Four soft stops end the strokes of a pneumatic gripper, two on each piston rod. They take the blow and hold the jaw at its end position.

- Each sits on a 7.75 mm rod and must stay put without glue.
- Opening stop: between the piston head, 23.4 mm across, and the inner face of the cylinder's cap, 19 mm across. It takes 312 N.
- Closing stop: between the jaw and the cap's outer boss, 15 mm across and flush with the body. It takes 279 N.
- The cap's hole opens to 8.6 mm at both faces. A 0.3 mm chamfer round the boss leaves its face flat to 14.4 mm across.
- At rest, the closed jaw stands 1 mm from the body. Metal wiper rims stand 0.3 mm out of the body and must not be struck.
- Air, grease and coolant, up to 120 °C.
- 4,000 a year.

One flat ring serves both stops. It is die-cut from 1 mm FKM sheet, which stands the heat and coolant and needs only a simple steel-rule die.

The thickness sets the closed gap and leaves 0.7 mm above the wiper rims for the rubber to give. The outside is 15 mm, the size of the boss, so nothing hangs past it; only the outermost 0.3 mm lies over the chamfer, unsupported. On that boss about 105 mm² bear, and 279 N makes 2.7 MPa.

The hole is 7.5 mm. Stretched by 0.25 mm over the rod, the pad grips by itself and comes off by hand.

The part in CadQuery (millimetres):

```python
"""Rod pad."""

import cadquery as cq

PAD_T = 1  # shock pads of 90 Shore A on the rods end both strokes and set the closed gap
ROD_BORE_D = 8
ROD_D, ROD_PAD_D, PAD_GRIP = ROD_BORE_D - 0.25, 15, 0.25
outside = ROD_PAD_D
inside = ROD_D - PAD_GRIP
length = PAD_T

result = cq.Workplane("XY").circle(outside / 2).circle(inside / 2).extrude(length)
```
